The last link of a small robot arm carries the tools: 5 kg, with up to 20 N m of peak moment. Measure from the tool face, z = 0, with the arm toward -z. The face offers six M4 threads on a 49 mm circle from 10°, and a 20 mm centring bore for ring-shaped pilots, 1.5 mm long and 17 mm inside. A four-pin M8 socket with an M10 neck and a 2 mm nut sits in its middle; the neck ends 1 mm in front of the face.

A circuit board 38.6 mm across stands 9 mm behind the face on three M2 screws on a 31 mm circle from 90°. Two push-button bosses, with 10 mm spigots and 18.5 mm feet, sit at z = -11 mm, at 28° and 148°. The joint's output disc is 50 mm across; its shoulder lies at z = -23 mm, and six radial M2.5 threads (from 30°) and a 3 mm dowel (at 75°) at z = -27 mm. The neighbouring shell is 57 mm across and ends at z = -33 mm. A white plastic band on it, 57 mm across and 53.7 mm inside, reaches on to z = -29.8 mm, and the joint's fixed bearing ring, 50 mm across, to z = -30 mm. Wires coil behind the board. 1,000 a year, indoors.

A round cup closed by the tool face meets all of this. I turn it from 6061-T6, then mill, drill and tap the rest, and paint it.

It is 57 mm across to run flush with the arm, and 32.5 mm long, which leaves 0.5 mm to the shell. Its last 3 mm are 53 mm across and turn inside the white band, and its mouth is 51 mm wide to clear the fixed bearing ring. A 50 mm bore takes the joint's disc against a shoulder. In front of that the inside narrows to 40 mm, which clears the board by 0.7 mm a side and houses the coiled wires. The remaining 8.5 mm wall holds the M4 threads, with about 1 mm of metal left beside the nearest button holes. At 20 N m the most loaded screw pulls about 4 × 20 / (6 × 0.049) = 270 N, on 8.5 mm of thread.

The face is a 4 mm web. Its 20 mm recess is 2 mm deep, so the socket's nut lies flush and pilots still centre. Spot-faced seats with reamed 10 mm holes take the button bosses. Six countersunk holes lie on a shallow step where a rubber ring can cover them, and an open slot fits the dowel.

CAD program (CadQuery, mm):

```python
"""Tool flange."""

import math
import cadquery as cq

WRIST_LENGTH = 144
WRIST_SEAM = 111
SEAM = 0.5
FIT = 0.02  # the dowel's play in its slot, a side
CHAMFER = 0.4
RING_WIDTH = 5
RING_SEAT = 0.8
LAP_DEPTH = 2  # the step that runs under a white band or the next shell's lip
SHELL_SCREW, SHELL_HEAD, SHELL_SUNK = 2.5, 4, 0.1  # radial, under the rubber ring; their cones carry the joint's torque without play, about 130 N each at 20 N m
KEY_ANGLE, KEY_PLAY = 75, 0.3  # one dowel among them clocks each seat; it runs in a slot of the shell and stops short of its end, so the shoulder alone sets the height
RELIEF = 0.5

# the small joint module that the flange sits on
R = 50 / 2
SHELL = 28.5
LAP = 3
ROLLER = 6
ROW_PIN = 3
FRONT = LAP + 7
ROW_ANGLES = (30, 90, 150, -30, -90, -150)

FLANGE_LENGTH = WRIST_LENGTH - WRIST_SEAM - SEAM
FLANGE_ROOM = 40
FLANGE_FLOOR = 4
FLANGE_BORE = 20
FLANGE_RECESS = 2
TOOL_THREAD = 10
TOOL_CIRCLE = 49
POST_CIRCLE = 31
BUTTON_Z = -11
BUTTON_ANGLES = (28, 148)
BUTTON_SEAT = 27
BUTTON_FOOT = 18.5
RIM_CHAMFER = 0.6


def polar(r, angle):
    return r * math.cos(math.radians(angle)), r * math.sin(math.radians(angle))


def radial(r, z, angle):
    """A workplane that faces outward at radius r."""
    return cq.Workplane(cq.Plane(origin=(*polar(r, angle), z), xDir=(0, 0, 1), normal=(*polar(1, angle), 0)))


z, lap, rebate = -FLANGE_LENGTH, SHELL - LAP_DEPTH, SHELL - RING_SEAT
seat, socket, bore = z + FRONT - SEAM, TOOL_THREAD / 2 + 0.25, FLANGE_BORE / 2

body = (
    cq.Workplane("XZ")
    .polyline([
        (R, z + ROLLER / 2),
        (R + RELIEF, z + ROLLER / 2 - SEAM),
        (R + RELIEF, z),
        (lap, z),
        (lap, z + LAP),
        (rebate, z + LAP),
        (rebate, z + LAP + RING_WIDTH),
        (SHELL, z + LAP + RING_WIDTH),
        (SHELL, -RIM_CHAMFER),
        (SHELL - RIM_CHAMFER, 0),
        (bore + CHAMFER, 0),
        (bore, -CHAMFER),
        (bore, -FLANGE_RECESS),
        (socket, -FLANGE_RECESS),
        (socket, -FLANGE_FLOOR),
        (FLANGE_ROOM / 2, -FLANGE_FLOOR),
        (FLANGE_ROOM / 2, seat),
        (R, seat),
    ])
    .close()
    .revolve(360, (0, 0, 0), (0, 1, 0))
)

# M4 tool screws: thread, tap drill and its tip
tool_screw = (
    cq.Workplane("XZ")
    .polyline([(0, 0), (2, 0), (2, -8.5), (1.65, -8.5), (1.65, -10.6), (0, -11.59)])
    .close()
    .revolve(360, (0, 0, 0), (0, 1, 0))
)
for k in range(6):
    body = body.cut(tool_screw.translate((*polar(TOOL_CIRCLE / 2, 10 + 60 * k), 0)))

# M2 posts, through the floor
posts = cq.Workplane("XY").polarArray(POST_CIRCLE / 2, 90, 360, 3).circle(2 / 2).extrude(-(FLANGE_FLOOR + 1))
body = body.cut(posts)

# buttons
for angle in BUTTON_ANGLES:
    foot = radial(SHELL, BUTTON_Z, angle).circle((BUTTON_FOOT + 0.25) / 2).extrude(-(SHELL - BUTTON_SEAT))
    stem = radial(BUTTON_SEAT, BUTTON_Z, angle).circle(10 / 2).extrude(-9)
    body = body.cut(foot).cut(stem)

# the dowel's slot
slot_depth = ROW_PIN / 2 + KEY_PLAY + LAP + RING_WIDTH / 2
slot = (
    cq.Workplane("XY")
    .box(7.5, ROW_PIN + 2 * FIT, 2 * slot_depth)
    .translate((SHELL - 4, 0, z))
    .rotate((0, 0, 0), (0, 0, 1), KEY_ANGLE)
)
body = body.cut(slot)

# countersunk shell screws under the rubber ring, placed to four decimals
screw_r, head_r = (SHELL_SCREW + 0.2) / 2, SHELL_HEAD / 2 + SHELL_SUNK
shell_screw = (
    cq.Workplane("XZ")
    .polyline([(0, 0), (head_r, 0), (screw_r, screw_r - head_r), (screw_r, R - SHELL), (0, R - SHELL)])
    .close()
    .revolve(360, (0, 0, 0), (0, 1, 0))
    .val()
)
for angle in ROW_ANGLES:
    x, y = (round(v, 4) for v in polar(rebate, angle))
    place = cq.Plane(
        origin=(x, y, z + LAP + RING_WIDTH / 2),
        xDir=(*polar(1, angle + 90), 0),
        normal=(*polar(1, angle), 0),
    )
    body = body.cut(shell_screw.moved(cq.Location(place)))

result = body
```
